Each cheek of a robot's wrist has an opening on the bend axis that has to be closed, and the closing part also holds a bearing in place. Measured outward from the wrist's middle, the bearing (15 × 28 × 7) ends at 47, and so does the shaft in it, which turns. A shim, chosen at assembly and nominally 0.5 mm thick, lies on the bearing's outer ring; it sets the gears' place and the bearings' preload. The cheek's bore is Ø28 and its flat outer face is at 64, about Ø54 across. The gears push outward with 1.4 kN at most. Nothing may stand out beyond 75, since the wrist works close to the workpiece, and grease must stay inside. Two to a robot makes 400 a year.

The cap needs a face that meets the cheek and a spigot that reaches the shim, square to each other. Turning both in one chucking gives that, from 6061 bar.

The spigot is Ø27.96, to slide into the bore, and 16.5 long, from the cheek's face at 64 down to the shim at 47.5. It is hollow, Ø23, so that it presses only on the outer ring and stays off the turning shaft. The hollow is blind, which closes the grease room without a separate plug.

The flange is Ø52 and 4 mm thick, with a rounded rim. Six M3 screws on Ø41, their heads sunk 2 mm, share the 1.4 kN at about 230 N each. A low boss, Ø32, brings the total to 70, inside the limit.

The part in CadQuery (millimetres):

```python
"""Wrist cap."""

import cadquery as cq

PLAY = 0.04  # taken off the diameter of a pilot
LEAD_IN = 0.5
SHIM = 0.5  # as drawn; each shim is picked at assembly from 0.2 to 0.8, in steps of 0.02
CLEAR = {3: 3.4, 4: 4.5, 5: 5.5, 6: 6.6, 8: 9, 10: 11, 14: 15.5}
B6902 = {"bore": 15, "outside": 28, "width": 7}
DOME_TOP = 64
WRIST_HALF = 70
DOME_BEARING = 40

CAP_FOOT = DOME_BEARING + B6902["width"] + SHIM  # the shims under the two caps set the crown wheels' place and their bearings' preload
PILOT = (B6902["outside"] - PLAY) / 2

cap = (
    cq.Workplane("XZ")
    .moveTo(0, DOME_TOP - 2)
    .lineTo(11.5, DOME_TOP - 2)
    .lineTo(11.5, CAP_FOOT)
    .lineTo(PILOT - LEAD_IN, CAP_FOOT)
    .lineTo(PILOT, CAP_FOOT + LEAD_IN)
    .lineTo(PILOT, DOME_TOP)
    .lineTo(26, DOME_TOP)
    .lineTo(26, DOME_TOP + 4 - 2.5)
    .tangentArcPoint((26 - 2.5, DOME_TOP + 4), relative=False)
    .lineTo(16, DOME_TOP + 4)
    .lineTo(16, WRIST_HALF - 1)
    .lineTo(16 - 1, WRIST_HALF)
    .lineTo(0, WRIST_HALF)
    .close()
    .revolve(360, (0, 0), (0, 1))
)

cap = (
    cap.copyWorkplane(cq.Workplane("XY", origin=(0, 0, DOME_TOP + 4)))
    .polarArray(41 / 2, 0, 360, 6)
    .cboreHole(CLEAR[3], 6, 2)
)

result = cap
```
